Heat from a mower's motor electronics must leave a sealed plastic chassis through its floor. Heights count from the faces of two screw posts under the floor; lengths run across the mower, from the part's middle.
- Posts: 6.5 mm across, 60 mm to each side, for 3.9 mm screws from below.
- Floor: 1.9 mm above the post faces, with an opening 100 mm long and 8 mm wide. A soft gasket up to 134 x 24 mm fills the gap and needs an even press.
- Circuit board: underside 18.9 mm up. A thermal pad, 90 x 5 x 3 mm, lies between and should be squeezed to 2.5 mm.
- Below: the cutting deck rises to 14 mm under the post faces. The axle tunnel's wall is 16 mm ahead of the part's middle.
- Heat: about 2 W.
- Wet grass and hose water from below.

Two watts need a short metal path from board to outside air and enough surface under the floor. A single aluminium die casting gives both, with no joint in the path.

A 3 mm plate, 136 x 26 mm, covers the gasket. From it a spine, 6.2 mm wide at its foot, passes the floor's opening and ends 16.4 mm up, which leaves the pad its 2.5 mm.

Underneath stand 16 fins, 22 mm long and 8 mm deep, at 6.8 mm pitch. That leaves 4 mm between them where the rounds at their roots end, and these gaps must be brushed free of clippings. They end 11 mm below the post faces, 3 mm clear of the raised deck.

Plate and fins offer about 98 cm². At 10 W/m²K that is 10 K per watt, so some 20 K for 2 W, still to be tested. Spine and fins taper by 2 and 3 degrees to leave the die. In sharp corners at the plate the casting could crack, and the die would wear early, so these roots have a radius of 0.8 mm. Beside the spine, the opening leaves 0.9 mm for it.

The part in build123d (millimetres):

```python
"""Comb. The bright comb behind the axle. Its spine reaches up to the motor bridges and takes their heat.

x runs toward the mower's tail, y across it, and z up from the ground: the post faces lie at z = 112.1, and the part's middle at x = 50, y = 0.
"""

import math
from build123d import *

WALL = 3.0
DRAFT = 0.7
ROOT = 0.8  # inside corners where spine and fins meet the plate
CLEAR = 4.4
SIDES = (-1, 1)
FLOOR_Z = 114
GASKET_GAP = 1.9
COMB_X = 50
COMB_HALF = 68
COMB_SCREW_Y = 60
PAD_GAP = 2.5
BOARD_Z = 131


def paired(spots):
    """Each spot and its twin on the other side."""
    return [(x, side * y, *rest) for x, y, *rest in spots for side in SIDES]


def lean(height, draft=DRAFT):
    return abs(height) * math.tan(math.radians(draft))


def whole(half):
    """All corners of a plan, clockwise, from those of its right half."""
    return [*half, *((x, -y, r) for x, y, r in reversed(half))]


def outline(corners, z=0.0, grow=0.0):
    """A closed line through clockwise corners (x, y, radius), moved outward by grow."""
    spots, bends = [Vector(x, y, z) for x, y, _ in corners], []
    for k, (spot, corner) in enumerate(zip(spots, corners)):
        come, go = (spot - spots[k - 1]).normalized(), (spots[(k + 1) % len(spots)] - spot).normalized()
        left, right = Vector(-come.Y, come.X), Vector(-go.Y, go.X)
        spot += (left + right) * (grow / (1 + left.dot(right)))
        turn = math.atan2(go.cross(come).Z, come.dot(go))
        radius = max(corner[2] + grow * math.copysign(1, turn), 0.3) if corner[2] else 0
        reach = radius * math.tan(abs(turn) / 2)
        bends.append((spot - come * reach, spot + (go - come).normalized() * radius * (1 / math.cos(turn / 2) - 1), spot + go * reach))
    edges = []
    for bend, following in zip(bends, bends[1:] + bends[:1]):
        if bend[0] != bend[2]:
            edges.append(Edge.make_three_point_arc(*bend))
        edges.append(Edge.make_line(bend[2], following[0]))
    return Wire(edges)


def tiers(*levels):
    """A solid with straight flanks through levels (half plan, z, grow)."""
    return Solid.make_loft([outline(whole(half), z, grow) for half, z, grow in levels], ruled=True)


def drafted(half, wide, narrow, grow=0.0, draft=DRAFT):
    """A plan that is true at the height wide and leans in toward narrow."""
    return tiers((half, wide, grow), (half, narrow, grow - lean(wide - narrow, draft)))


def rod(start, end, d, end_d=None):
    way = Vector(end) - Vector(start)
    plane = Plane(start, z_dir=way)
    return Solid.make_cone(d / 2, end_d / 2, way.length, plane) if end_d else Solid.make_cylinder(d / 2, way.length, plane)


def inner_edges(body, *heights):
    """Where spine and fins stand on the level faces at these heights."""
    level = [face for face in body.faces().filter_by(Plane.XY) if any(abs(face.center().Z - z) < 0.01 for z in heights)]
    return ShapeList(edge for face in level for wire in face.inner_wires() for edge in wire.edges())


COMB_Z = FLOOR_Z - GASKET_GAP

under = COMB_Z - WALL
# the fins' corners are round enough to taper evenly down to the tips
fin = lambda y: Pos(COMB_X, y) * drafted([(-11, 1.4, 0.8), (11, 1.4, 0.8)], under + 0.5, under - 8, 0, 3)
with BuildPart() as comb:
    add(drafted([(COMB_X - 13, COMB_HALF, 5), (COMB_X + 13, COMB_HALF, 5)], COMB_Z, under, 0, 1.5))
    add(drafted([(COMB_X - 3.1, 48, 2.5), (COMB_X + 3.1, 48, 2.5)], COMB_Z, BOARD_Z - PAD_GAP, 0, 2))
    add([fin((k - 7.5) * 6.8) for k in range(16)])
    fillet(inner_edges(comb.part, COMB_Z, under), ROOT)
    add([rod((x, y, under), (x, y, COMB_Z), CLEAR + 0.4, CLEAR) for x, y in paired([(COMB_X, COMB_SCREW_Y)])], mode=Mode.SUBTRACT)

result = comb.part
```
